Compound gear for the slow end of a servo train. It turns freely on a fixed 1.2 mm steel pin, and heights are from the case seam.

It takes its drive from a 9-tooth nylon pinion (module 0.4, 25°, shift +0.2), which occupies 1.8 to 4.25. It drives a 20-tooth nylon wheel (module 0.5, 25°, shift −0.2) at 4.5 to 8.3. Both turn on one axis, 7.0 mm from the pin. At stall the driven wheel pushes back with 32 N.

It rests on a 2.6 mm hub at 2.2, and the ceiling is at 8.55. Another wheel passes below, with its top at 1.8. The case leaves a radius of 5.7 mm round the lower part and 2.75 mm round the upper. Greased, 0 to 50 °C, dry or damp; 200,000 a year.

The centre distance fixes the tooth counts. At module 0.4 it takes 35 teeth in all, so the wheel has 26; at module 0.5 it takes 28, so the pinion has 8. Both mating gears are nylon, so this gear is acetal, which wears well against it and hardly swells.

The wheel runs from 2.2 to 4.1, a 1.9 mm face with 0.4 mm to the wheels above and below. The pinion continues up along the whole driven wheel. At 32 N its roots see about 50 MPa, so the form is kept plain and solid, with 0.85 mm between root and bore.

The bore is 1.24 mm, for 0.04 mm of play. A 2.6 mm thrust face 0.1 mm high tops the pinion at 8.4 and leaves 0.15 mm of end float. It is moulded with three pin gates for roundness; their stumps sit in shallow wells under the wheel, clear of the thrust face.

The part in CadQuery (millimetres):

```python
"""Third gear."""

import cadquery as cq
from math import acos, cos, degrees, pi, radians, sin, tan

DECK_Z = -0.8


class Mesh:
    def __init__(self, module, pinion, wheel, pressure_angle, pinion_shift, wheel_shift, addendum, dedendum, face):
        self.module, self.pinion, self.wheel, self.pressure_angle = module, pinion, wheel, pressure_angle
        self.pinion_shift, self.wheel_shift = pinion_shift, wheel_shift
        self.addendum, self.dedendum, self.face = addendum, dedendum, face


MESHES = [
    Mesh(0.3, 7, 35, 20, 0.4, -0.4, 0.9, 1.25, 0.8),
    Mesh(0.3, 11, 36, 20, 0.25, -0.55, 0.95, 1.25, 1.1),
    Mesh(0.4, 9, 26, 25, 0.2, -0.2, 0.95, 1.15, 1.9),
    Mesh(0.5, 8, 20, 25, 0.1, -0.2, 1.0, 1.15, 3.8),
]
BACKLASH = 0.03  # half off each gear
PAD_H = 0.3
WHEEL_GAP, GEAR_FLOAT = 0.4, 0.15  # between wheels that pass over each other; end float on each axle
HUB_D, HUB_H = 2.6, 0.1  # thrust face on top of each pinion
GEAR_Z = [DECK_Z + PAD_H + sum(mesh.face + WHEEL_GAP for mesh in MESHES[:k]) for k in range(4)]  # underside of each gear
CEILING_Z = GEAR_Z[3] + MESHES[3].face + HUB_H + GEAR_FLOAT
GEAR_TOP = [GEAR_Z[2], GEAR_Z[3] - GEAR_FLOAT, CEILING_Z - GEAR_FLOAT]
BORE_PLAY = 0.04
BORE_CHAMFER = 0.15
PIN_D = 1.2
GATES, GATE_D, GATE_CIRCLE_R, GATE_WELL_D, GATE_WELL_DEPTH = 3, 0.6, 2.6, 1.3, 0.15  # pin gates break off in wells under each wheel


def polar(radius, angle):
    return radius * cos(radians(angle)), radius * sin(radians(angle))


def teeth(mesh, count, shift, addendum, z, height):
    """Involute spur teeth with round roots; one tooth lies on +x."""
    module, alpha, thinning = mesh.module, radians(mesh.pressure_angle), BACKLASH / 2 / mesh.module
    pitch_r = module * count / 2
    base_r, tip_r, root_r = pitch_r * cos(alpha), pitch_r + module * (addendum + shift), pitch_r - module * (mesh.dedendum - shift)
    start_r = max(base_r, root_r + 0.25 * module)

    def half_tooth(r):
        roll = acos(base_r / r)
        return degrees((pi / 2 + 2 * shift * tan(alpha) - thinning) / count + tan(alpha) - alpha - tan(roll) + roll)

    radii = [start_r + (tip_r - start_r) * (k / 4) ** 1.5 for k in range(5)]
    step = 360 / count
    plan = cq.Workplane("XY", origin=(0, 0, z)).moveTo(*polar(start_r, -half_tooth(start_r)))
    for angle in (k * step for k in range(count)):
        rising = [polar(r, angle - half_tooth(r)) for r in radii]
        falling = [polar(r, angle + half_tooth(r)) for r in reversed(radii)]
        plan = (
            plan.spline(rising[1:], includeCurrent=True)
            .threePointArc(polar(tip_r, angle), falling[0])
            .spline(falling[1:], includeCurrent=True)
            .threePointArc(polar(root_r, angle + step / 2), polar(start_r, angle + step - half_tooth(start_r)))
        )
    return plan.close().extrude(height)


def pinion_teeth(mesh, z, height):
    return teeth(mesh, mesh.pinion, mesh.pinion_shift, mesh.addendum, z, height)


def wheel_teeth(mesh):
    """A gap lies on +x, to take the tooth of the pinion."""
    return teeth(mesh, mesh.wheel, mesh.wheel_shift, 1, 0, mesh.face).rotate((0, 0, 0), (0, 0, 1), 180 / mesh.wheel)


def gate_wells():
    """The wells in the underside of a wheel, clear of its bore and thrust face, each round the stump of a gate"""
    well = (
        cq.Workplane("XZ")
        .polyline([
            (0, 0),
            (GATE_WELL_D / 2, 0),
            (GATE_WELL_D / 2 - GATE_WELL_DEPTH, GATE_WELL_DEPTH),
            (GATE_D / 2, GATE_WELL_DEPTH),
            (GATE_D / 2, GATE_WELL_DEPTH / 2),
            (0, GATE_WELL_DEPTH / 2),
        ])
        .close()
        .revolve(360, (0, 0), (0, 1))
        .val()
    )
    return cq.Workplane("XY").polarArray(GATE_CIRCLE_R, 0, 360, GATES).eachpoint(lambda loc: well.moved(loc))


def compound_gear(stage, shaft_d):
    """Wheel of one mesh and pinion of the next, free on their shaft; the origin lies under the wheel"""
    face, height, bore_r = MESHES[stage].face, GEAR_TOP[stage] - GEAR_Z[stage], (shaft_d + BORE_PLAY) / 2
    hub = cq.Workplane("XY", origin=(0, 0, height - HUB_H)).circle(HUB_D / 2).extrude(HUB_H)
    bore = (
        cq.Workplane("XZ")
        .polyline([(0, 0), (bore_r + BORE_CHAMFER, 0), (bore_r, BORE_CHAMFER), (bore_r, height), (0, height)])
        .close()
        .revolve(360, (0, 0), (0, 1))
    )
    return (
        wheel_teeth(MESHES[stage])
        .union(pinion_teeth(MESHES[stage + 1], face, height - face - HUB_H))
        .union(hub)
        .cut(bore)
        .cut(gate_wells())
    )


def make_third_gear():
    return compound_gear(2, PIN_D)


result = make_third_gear()
```
